A comic robot face needs a moustache that reads from 3 m, one a year. It is glued to the front edge of a circuit board 1.6 mm thick and 72 mm wide. Heights here count from the middle of that edge at the board's top face. A laser barrel of 8 mm diameter passes through at 15.3 mm. Three mouth lamps with 5.8 mm flanges shine forward at 4.3 mm, one in the middle and one 7 mm to either side, and must stay visible. The sensor eyes above span 9 to 39 mm from the centre on both sides, with undersides at 16 mm at their outer ends and 19 mm at their inner ends. The board's edge is 39 mm from the axis on which the head turns, inside a jar of 70.8 mm inner radius. The jar goes on last, neck first over the finished head, and its neck has an inner radius of only 52.4 mm.

To be seen from 3 m it should be as broad as the face allows, so it spans about 80 mm, a little past the eyes. Grey felt, 6 mm thick, looks like hair and weighs almost nothing on the neck. Its front corners then turn at √(40² + 45²) ≈ 60 mm, about 10 mm clear of the jar. The neck is the tighter pass: the jar must be held about 15 mm forward of the head's axis as it comes down, and the corners then clear the neck by 52.4 - √(40² + 30²) ≈ 2 mm. So the moustache can't be made much broader.

The upper edge dips beneath the eyes, with about 2 mm to spare at their outer ends, and rises between them round the laser. An 8 mm hole fits the barrel closely, so glue there carries the middle of the piece.

Below, an arch leaves the three lamps open, about 1 mm above their flanges. On both sides of the arch the lobes hang to 2.2 mm below the board's top face. At their lowest they cover the full edge of the board, and that is where they are glued. The outline is one smooth symmetrical curve, laser-cut flat.

The part in CadQuery (millimetres):

```python
"""Moustache, seen from the front: x = 0 is its middle and y is height, with the board's top face at y = 55.7. Its back, at z = 0, lies against the board's edge."""

import cadquery as cq

LASER_Z = 71
LASER_D = 8
MOUSTACHE_T = 6
MOUSTACHE = [(0, 77.5), (6.5, 75), (10, 70.5), (18, 69.5), (28, 68.5), (35, 68.5), (40, 70), (38.5, 62), (31, 55.5), (22, 53.5), (14.5, 56), (10.5, 62), (6, 64), (0, 64)]

outline = MOUSTACHE + [(-x, y) for x, y in MOUSTACHE[-2:0:-1]]

result = (
    cq.Workplane("XY")
    .spline(outline, periodic=True, makeWire=True)
    .moveTo(0, LASER_Z)
    .circle(LASER_D / 2)
    .extrude(MOUSTACHE_T)
)
```
